Each of a manipulator's two hinges has a drag brake, a collar that must not turn on the arm. The collar has a tail, 19 wide and 12 thick, with a cross hole for an M6 screw. Your part stands on the flat face of an arm tube, at least 40 wide, and holds that tail. Datum is the tube's face: the screw's axis runs 16 above it, parallel to the face. The brake pulls along the screw with up to 520 N, first one way and then the other, and there must be no lash. At one hinge a fixed plate passes 34 above the face, and at the other a swinging tube passes 26 above it. Two per machine make 240 a year.

A tail clamped flat against a stiff face has no lash, so all this needs is a small upright plate with one hole. The pull comes 16 above the foot and bends the plate by 520 × 16 = 8.3 N m. At 20 wide and 8 thick the section modulus is 213 mm³, which gives 39 MPa where it is welded to the tube. S355 takes that in both directions.

It is sawn from 20 x 8 flat bar, so two sizes come from stock and only the length is cut. It is 23 high. That covers the tail's full thickness, which reaches 22, and stays 11 under the level of the passing plate and 3 under that of the swinging tube.

The hole is 7 for the M6 screw. The screw's clamping holds the joint, so the play in the hole does no harm and lets the collar find its own height.

The part in CadQuery (millimetres):

```python
"""Brake lug."""

import cadquery as cq

PLATE = 8
BRAKE_LUG, BRAKE_HOLE_Z, BRAKE_HOLE = (20, 23), 16, 7  # wide and high; from the lug's foot

lug = (
    cq.Workplane("XY")
    .box(BRAKE_LUG[0], PLATE, BRAKE_LUG[1], centered=(True, True, False))
    .cut(
        cq.Workplane("XZ")
        .center(0, BRAKE_HOLE_Z)
        .circle(BRAKE_HOLE / 2)
        .extrude(PLATE, both=True)
    )
)

result = lug
```
